- The upstand at the back of a drip tray under a cooking machine. It keeps spray from running down behind the tray, and ties the tray to the machine's frame.
- Datum: the tray's middle line on the floor at the machine's front; x right, y back, z up, in mm.
- Tray: 840 wide. Its rear rim has a vertical face at y 797, from z 120 to 153.
- Frame beam: front face at y 798.5, from z 151.5 to 191.5, with M5 threads at x -340, 0 and 340, z 176.
- The bay between the machine's side walls is 865 wide.
- When the tray is levelled it may end up to 5 mm lower than nominal, but not higher: a moving cover passes 6 mm above what stands on it.
- Daily rinsing; yearly need 300.

Between the tray's rim and the beam there is exactly 1.5 mm, so the wall is a flat plate of that thickness in stainless 304. It is laser-cut.

It is as wide as the tray, 840 mm, which leaves 12.5 mm to each side wall. From z 120 to 153 it laps the full face of the rim, where it is welded. It ends at z 200, 8.5 mm above the beam, so that spray does not run into the joint.

The levelling rule shapes the screw holes. They are slots 5.5 wide and 10.5 high that extend upwards from the screw's nominal place. The tray can sink by 5 mm, but the slot's lower end meets the screw if somebody tries to raise it. At the nominal height a 9.5 mm button head alone leaves the upper 3 mm of each slot open, and rinse water can run down between wall and beam, behind the tray. Each screw therefore has a rubber-faced washer 20 mm across under its head. With its edge broken, a slot reaches at most 10.5 - 2.5 + 0.3 = 8.3 mm from the screw's axis, so the washer overlaps it by about 1.7 mm or more wherever the screw sits in it. The edges are broken by 0.3 mm for the hands that clean the tray.

The part in CadQuery (millimetres):

```python
"""Back wall. The tray's upstand, which is screwed to the rear beam once both stand level."""

import cadquery as cq

SKIN = 1.5
EDGE_BREAK = 0.3  # cut edges within a hand's reach are brushed round, and drawn as chamfers
M5_CLEAR = 5.5
DEPTH = 860
BEAM_W = 60
RAIL_TO = DEPTH - SKIN - BEAM_W
TRAY_W, TRAY_D, TRAY_H, TRAY_FASCIA = 840, RAIL_TO - SKIN, 153, 33
BACK_WALL_TOP, TRAY_SCREWS, TRAY_SLOT = 200, [(x, 176) for x in (-340, 0, 340)], 5  # slots let the tray be levelled lower, never nearer the fan cover


def front(y):
    """Across x and z at y; it faces the front."""
    return cq.Workplane("XZ", origin=(0, y, 0))


bottom = TRAY_H - TRAY_FASCIA

wall = (
    front(TRAY_D)
    .center(0, (bottom + BACK_WALL_TOP) / 2)
    .rect(TRAY_W, BACK_WALL_TOP - bottom)
    .extrude(-SKIN)
    .edges("|Y")
    .fillet(3)
)

slots = (
    front(TRAY_D)
    .pushPoints([(x, z + TRAY_SLOT / 2) for x, z in TRAY_SCREWS])
    .slot2D(TRAY_SLOT + M5_CLEAR, M5_CLEAR, 90)
    .extrude(-SKIN)
)
wall = wall.cut(slots)  # rubber-faced washers, 20 across, cover them

result = wall.faces("<Y or >Y").edges().chamfer(EDGE_BREAK)
```
